The main breaker clips onto a DIN rail behind the front panel, its nose in a window. We need the support between rail and panel. Datum, in mm: the breaker's middle on the panel's back, x sideways, y up, z to the rear.

The rail is 35 high and 62 long, along x. Its back lies at z 63, and M4 screws come through it from the front at x ±22, their tips at z 68. The panel has M4 studs at x ±43, y 0, each with a collar 5.5 across and 1 high at its root. Their thread is full only from z 2.

The breaker is 27 wide and 81 high; a copper bar enters from below and a cable from above. A bulkhead stands at z 69.3, and a plate on the panel begins at x -51. A hand works the toggle with an estimated 25 N up or down, at most 14 in front of the datum. 3,000 a year.

The breaker is taller than its rail and wired at both ends, so the support must be open above and below. A hat section does that: two feet on the panel, two legs beside the rail and a web behind it. It is laser-cut and bent from 1.2 mm DC01 steel and zinc plated.

The web's front face lies at z 63, against the rail. Its rear face leaves 5.1 mm to the bulkhead, enough for press-in M4 nuts and the screws' tips. Inside, the hat is 65.6 mm wide, 1.8 mm more than the rail at each end. The feet reach x ±50, just short of the plate.

Holes of 6 mm drop over the studs' collars. The feet are 0.2 mm thicker than the collars are high, so the nuts can clamp the sheet. Each nut needs a washer of 12 x 1 mm under it: on the bare sheet it would sit at z 1.2, 0.8 mm short of the full thread, and the washer lifts it to z 2.2.

The toggle's force acts close to the feet: 25 x 14 = 350 N mm. Each foot has one stud at mid-height, 18 mm from its edge, so the two studs take 350 / 18 = 19 N, or about 10 N each.

The part in OpenSCAD (millimetres):

```openscad
// Breaker bracket.

$fn = 96;

CLINCH_HOLE = 5.4;  // shank of an M4 clinch part
SHEET_T = 1.2;  // the bracket's sheet
COVER_T = 1.5;  // thickness of the front panel
BEND_R = 1.2;
NOSE_PROUD = 3;
BREAKER_FACE = 60;
RAIL_Y = BREAKER_FACE - NOSE_PROUD;
RAIL_H = 7.5;
RAIL_SCREWS = 44;
BRACKET_W = 68;
BRACKET_H = 36;
BRACKET_FEET = 100;
BRACKET_STUDS = 86;
WELD_STUD_HOLE = 6;

x = (BRACKET_W - SHEET_T) / 2;
foot = SHEET_T / 2;
top = RAIL_Y + RAIL_H - COVER_T + SHEET_T / 2;
eps = 1;
margin = 10;  // spare area around the section, trimmed off at the feet

// Area under the middle line of the sheet, with its bends rounded.
module under_sheet(r) {
    end = BRACKET_FEET / 2 + margin;
    offset(r = -r) offset(delta = r)
        offset(r = r) offset(delta = -r)
            polygon([
                [-end, -margin], [-end, foot], [-x, foot], [-x, top],
                [x, top], [x, foot], [end, foot], [end, -margin]
            ]);
}

// Section of a bent sheet along its middle line.
module folded(t = SHEET_T, r = BEND_R) {
    intersection() {
        difference() {
            offset(delta = t / 2) under_sheet(r + t / 2);
            offset(delta = -t / 2) under_sheet(r + t / 2);
        }
        translate([-BRACKET_FEET / 2, -eps])
            square([BRACKET_FEET, top + t + 2 * eps]);
    }
}

// Pair of holes along x, through the whole height.
module holes(spacing, d) {
    for (side = [-1, 1])
        translate([side * spacing / 2, 0, -eps])
            cylinder(d = d, h = top + SHEET_T + 2 * eps);
}

module bracket() {
    difference() {
        rotate([90, 0, 0])
            linear_extrude(BRACKET_H, center = true)
                folded();
        holes(RAIL_SCREWS, CLINCH_HOLE);
        holes(BRACKET_STUDS, WELD_STUD_HOLE);
    }
}

bracket();
```
